- Holds a motor that lies across a robot's forearm and drives the wrist by belt. Datum: the forearm's side face and the wrist axis.
- Motor: centred 110 mm from the wrist axis, adjustable by 1.5 mm each way. Flange 40 mm square, centring rim 30 mm, four M4 screws on 46 mm at 45 degrees. Body 104 mm long, shaft 25 mm long, 0.65 kg.
- Forearm: opening from 87 to 143 mm from the wrist axis, 44 mm high. Four M4 threads at 90 and 130 mm, 28 mm above and below the middle.
- Covers: one has its inside 21.5 mm outside the side face; the other lies 111.5 mm behind that face.
- Belt pull: 70 N with pretension.
- It rides on the arm, so keep it light. Dry. Yearly: 600.

Length is the problem. Motor and shaft take 129 of the 133 mm between the covers. With the motor flush with the side face, its 25 mm shaft would go 3.5 mm into the near cover. I set it back 5 mm, which leaves 1.5 mm at the shaft and 2.5 mm behind the motor.

That calls for a step, so the part is milled from aluminium bar instead of cut from sheet. A 4 mm plate, 56 × 68 mm, lies on the forearm. A boss 40 mm square reaches 5 mm into the opening, with room to slide 1.5 mm each way. The 30 mm bore centres the motor and lets the shaft through.

The four M4 motor threads run through plate and boss, 9 mm in all, which is ample in aluminium. Four slots, 5 mm wide and lying along the belt, let the plate slide to tighten it.

The model, in CadQuery:

```python
"""J5 motor plate."""

import cadquery as cq

LEAD = 0.5  # lead-in chamfer
FOREARM_HALF = 45
FRAME_40_SQUARE, FRAME_40_PILOT, FRAME_40_CIRCLE, FRAME_40_SCREW, FRAME_40_REACH = 40, 30, 46, 4, 25
SLOT_TRAVEL, J5_SLOT = 1.5, 5  # of a motor plate, each way; width of the milled slots
MOTOR_PLATE = 4
J5_CENTRES = 110
J5_BELT = -65
J5_MOTOR_FACE = J5_BELT + FRAME_40_REACH
J5_MOTOR_AT = (J5_CENTRES, 0)

seat = -FOREARM_HALF - J5_MOTOR_FACE

# The plate, and the boss that sets the motor back into the forearm.
plate = (
    cq.Workplane("XY", origin=(*J5_MOTOR_AT, 0))
    .rect(56, 68)
    .extrude(MOTOR_PLATE)
    .edges("|Z")
    .fillet(5)
)
boss = (
    cq.Workplane("XY", origin=(*J5_MOTOR_AT, 0))
    .rect(FRAME_40_SQUARE, FRAME_40_SQUARE)
    .extrude(seat)
    .edges("|Z")
    .fillet(3)
)
part = plate.union(boss)

# Pilot bore, with its lead-in on the motor side
part = (
    part.faces(">Z")
    .workplane(origin=(*J5_MOTOR_AT, MOTOR_PLATE))
    .hole(FRAME_40_PILOT)
    .faces("<Z")
    .edges("%CIRCLE")
    .edges(cq.selectors.RadiusNthSelector(-1))
    .chamfer(LEAD)
)

# Motor screws
part = (
    part.faces(">Z")
    .workplane(origin=(*J5_MOTOR_AT, MOTOR_PLATE))
    .polarArray(FRAME_40_CIRCLE / 2, 45, 360, 4)
    .hole(FRAME_40_SCREW)
)

# Slots in which a motor plate slides to tension its belt.
part = (
    part.faces(">Z")
    .workplane(origin=(*J5_MOTOR_AT, MOTOR_PLATE))
    .rarray(2 * 20, 2 * 28, 2, 2)
    .slot2D(J5_SLOT + 2 * SLOT_TRAVEL, J5_SLOT)
    .cutThruAll()
)

result = part
```
